This is the belt buckle on the front of a toy robot's pelvis, and it also frames a small coloured plate. With heights from the floor and depths from the robot's middle plane, the pelvis bulges forward to 35 mm at height 150, 37 mm at 166 and 32 mm at 175, and has a 3.1 mm hole on its centre line at 166. Two studs of 13 mm diameter stand 20.5 mm to each side at height 149 and must stay free. The plate is five-sided, 26 mm wide and 1.5 mm thick; it points down to height 157.5, has its shoulders at 163.5 and ends at 169. A moulding mark on its back, at height 166, needs 0.6 mm of room. Only children's hands load the buckle, 100,000 of which are needed yearly.

A solid block of this size would sink as it cools, so I make a hollow shell in grey ABS, injection moulded. Its sides are just under 1.6 mm thick and its front just under 2 mm, of which the plate's recess leaves 1.45 mm.

The outline is a pentagon, about 37 mm wide and 22.5 mm high where it meets the pelvis, with the point down between the studs. Its sides lean in by 3°, which also frees it from the mould, and the face lies 40.5 mm forward. The back edge follows the pelvis with 0.12 mm left for cement.

A 3 mm pin behind the face enters the pelvis hole and places the buckle while the cement sets. The coloured plate lies in a recess 0.5 mm deep with 0.1 mm of play all round. A pocket 0.6 mm deeper takes its moulding mark, so that the plate seats flat. The pocket lies over the pin, where there is material to spare.

The part in FreeCAD (millimetres):

```python
"""Buckle. X runs across, Y up from the floor and Z forward from the robot's middle plane."""

import math
import FreeCAD as App
import Part
from FreeCAD import Vector

CEMENT_GAP = 0.12
GATE_ROOM = 0.6  # left free before the vestige of a pin gate
PEG_D = 3
PELVIS_ROWS = [(118, -28, 28, -24, 26, 2.5, 0), (135, -32.5, 32.5, -28, 31, 2.5, 0), (150, -36, 36, -32, 35, 2.5, 0), (166, -42, 42, -34, 37, 2.5, 0),
               (175, -46, 46, -31, 32, 2.5, 0), (182, -43, 43, -25, 25, 2.4, 0), (187, -33, 33, -17, 17, 2.3, 0)]
PELVIS_BOTTOM = 15
BUCKLE_OUTLINE = [(0, 152), (19, 161), (19, 175.5)]
BUCKLE_INSET = [(0, 157.5), (13, 163.5), (13, 169)]
BUCKLE_FACE, BUCKLE_PEG = 40.5, (0, 166)
UP = Vector(0, 0, 1)


def count_to(values, limit):
    """How many of the rising values are not above the limit."""
    return sum(value <= limit for value in values)


def running(steps):
    """The distance covered before the first step and after each one."""
    run = [0]
    for step in steps:
        run.append(run[-1] + step)
    return run


def spline(points, start, end):
    """A smooth cubic curve through five or more points, one unit of parameter apart, with exactly the given derivatives at its ends."""
    first, last = points[0] + start * (1 / 3), points[-1] - end * (1 / 3)
    inner = [p * 12 for p in points[1:-1]]
    inner[0] = inner[0] - first * 3
    inner[-1] = inner[-1] - last * 3
    weights = [7, *[8] * (len(inner) - 2), 7]
    for k in range(1, len(inner)):
        share = 2 / weights[k - 1]
        weights[k] -= 2 * share
        inner[k] = inner[k] - inner[k - 1] * share
    inner[-1] = inner[-1] * (1 / weights[-1])
    for k in range(len(inner) - 2, -1, -1):
        inner[k] = (inner[k] - inner[k + 1] * 2) * (1 / weights[k])
    curve = Part.BSplineCurve()
    curve.buildFromPolesMultsKnots([points[0], first, *inner, last, points[-1]], [4, *[1] * len(inner), 4],
                                   [float(k) for k in range(len(points))], False, 3)
    return curve


def section(x, y0, y1, z1, n, mid, slope):
    """The outline across X at x: y0 to y1 wide at height mid, z1 high. n: 2 an ellipse, 3 full, 6 nearly square. It leans in from mid by slope, the draft."""
    y, half, high = (y0 + y1) / 2, (y1 - y0) / 2, z1 - mid
    lean = min(slope * abs(high), 0.6 * half)
    turns = [k * math.pi / 200 for k in range(201)]
    rise = [abs(math.sin(t)) ** (2 / n) if 0 < k < 200 else 0 for k, t in enumerate(turns)]
    fine = [Vector(x, y + (half - lean * r) * math.copysign(abs(math.cos(t)) ** (2 / n), math.cos(t)), mid + high * r) for t, r in zip(turns, rise)]
    run = running((b - a).Length for a, b in zip(fine, fine[1:]))
    points = [fine[0]]
    for k in range(1, 12):
        s = run[-1] * k / 12
        i = count_to(run, s) - 1
        points.append(fine[i] + (fine[i + 1] - fine[i]) * ((s - run[i]) / (run[i + 1] - run[i])))
    points.append(fine[-1])
    ways = [Vector(0, -lean, way * high).normalize() * (run[-1] / 12) for way in (1, -1)]
    return Part.Wire([spline(points, *ways).toShape(), Part.LineSegment(fine[-1], fine[0]).toShape()])


def eased(rows, x):
    """The row at x, on a smooth curve through the given ones, and the rate at which each of its sizes changes there."""
    k = min(max(count_to([r[0] for r in rows], x) - 1, 0), len(rows) - 2)
    a, b, before, after = rows[k], rows[k + 1], rows[max(k - 1, 0)], rows[min(k + 2, len(rows) - 1)]
    h = b[0] - a[0]
    t, row, rates = (x - a[0]) / h, [], []
    for u, v, earlier, later in zip(a, b, before, after):
        p, q = h * (v - earlier) / (b[0] - before[0]), h * (later - u) / (after[0] - a[0])
        c2, c3 = 3 * (v - u) - 2 * p - q, 2 * (u - v) + p + q
        row.append(u + p * t + c2 * t * t + c3 * t ** 3)
        rates.append((p + 2 * c2 * t + 3 * c3 * t * t) / h)
    return row, rates


def station(rows, x, wall, tip, depth):
    """The section at x, a wall further in, and drawn together near the domed end."""
    (_, *sides, n, mid), rates = eased(rows, x)
    y0, y1, z0, z1 = (size + way * wall * math.hypot(1, rate) for size, rate, way in zip(sides, rates[1:], (1, -1, 1, -1)))
    f = math.sqrt(1 - (1 - min(abs(x - tip) / depth, 1)) ** 2)
    y = (y0 + y1) / 2
    return x, y + (y0 - y) * f, y + (y1 - y) * f, mid + (z0 - mid) * f, mid + (z1 - mid) * f, n, mid


def body(rows, wall, start, draft=1.5, count=40):
    """The upper half of a smooth solid along X through rows (x, y0, y1, z0, z1, n, mid), reaching 1 past mid. start: the depth of the dome that closes that end.
    With wall: the room inside (a negative wall: a skin outside)."""
    tip, depth = rows[0][0] + wall, max(start - wall, 1)
    span = (tip + 0.006 * depth, rows[-1][0] + 1)
    fine = [station(rows, span[0] + (span[1] - span[0]) * (1 - math.cos(k * math.pi / 600)) / 2, wall, tip, depth) for k in range(601)]
    run = running(math.hypot(b[0] - a[0], max(abs(v - u) for u, v in zip(a[1:5], b[1:5]))) for a, b in zip(fine, fine[1:]))
    wires = []
    for k in range(count):
        s = run[-1] * k / (count - 1)
        i = min(count_to(run, s), 600)
        a, b = fine[i - 1], fine[i]
        x, y0, y1, _, z1, n, mid = (u + (v - u) * (s - run[i - 1]) / (run[i] - run[i - 1]) for u, v in zip(a, b))
        steep = min(math.hypot(1, max(abs(b[1] - a[1]), abs(b[2] - a[2])) / (b[0] - a[0])), 3)
        wires.append(section(x, y0, y1, z1, n, mid - 1, math.tan(math.radians(draft)) * steep))
    return Part.makeLoft(wires, True, False, False, 8)


def both(points):
    """One side's points, followed by their mirror images in reverse."""
    return [*points, *((-x, y) for x, y in reversed(points) if x)]


def outline(points, grow, z):
    """The corners at height z, counterclockwise, with the sides between them moved outward by grow."""
    spots, count = [Vector(x, y, z) for x, y in points], len(points)
    ways = [(spots[(k + 1) % count] - spots[k]).normalize() for k in range(count)]
    outward = [w.cross(UP) for w in ways]
    return [spots[k] + (outward[k - 1] + outward[k]) * (grow / (1 + ways[k - 1].dot(ways[k]))) for k in range(count)]


def slab(points, corner, grow, z0, z1, taper=0.0):
    """The outline, grown and with round corners, extruded from z0 to z1; it narrows on the way by taper degrees."""
    lean = math.tan(math.radians(taper))
    spots = outline(points, grow - corner, z0)  # the centres of the round corners
    rise = UP * (z1 - z0)
    reach = corner - lean * (z1 - z0)  # the corner radius at z1; below 0 the corners get sharp on the way
    core = Part.Face(Part.makePolygon(spots + spots[:1])).extrude(rise)
    rims, trims = [], []
    for a, b, c in zip(spots, spots[1:] + spots[:1], spots[2:] + spots[:2]):
        way = b - a
        out = way.cross(UP).normalize()
        foot, top = a + out * corner, a + rise + out * reach
        if reach > 0:
            profile = [a, foot, top, a + rise, a]
        else:
            tip = a + UP * (corner / lean)
            profile = [a, foot, tip, a]
            trim = Part.Face(Part.makePolygon([tip, top, a + rise + out, tip]))
            trims.append(trim.translated(way * -0.5).extrude(way * 2))
        side = Part.Face(Part.makePolygon(profile))
        rims.append(side.extrude(way))
        rims.append(side.translated(way).revolve(b, UP, math.degrees(way.getAngle(c - b))))
    for trim in trims:
        core = core.cut(trim)
    return core.multiFuse(rims).removeSplitter()


def pelvis_form(wall):
    return body(PELVIS_ROWS, wall, PELVIS_BOTTOM).rotated(Vector(0, 0, 0), UP, 90)


def buckle_form(wall):
    return slab(both(BUCKLE_OUTLINE), 2.2 - wall, -wall, 26 - wall, BUCKLE_FACE - wall * 1.3, 3)


buckle = buckle_form(0)
buckle = buckle.cut(buckle_form(1.5))
buckle = buckle.cut(pelvis_form(-CEMENT_GAP))
buckle = buckle.cut(slab(both(BUCKLE_INSET), 1, 0.1, BUCKLE_FACE - 0.5, 45))
buckle = buckle.fuse(Part.makeCylinder(PEG_D / 2, BUCKLE_FACE - 1 - 34.5, Vector(*BUCKLE_PEG, 34.5)))
gate_depth = 0.5 + GATE_ROOM
buckle = buckle.cut(Part.makeCone(1.2, 1.2 + gate_depth * math.tan(math.radians(15)), gate_depth,
                                  Vector(*BUCKLE_PEG, BUCKLE_FACE - gate_depth)))  # for the inset's gate

result = buckle.removeSplitter()
Part.show(result)
```
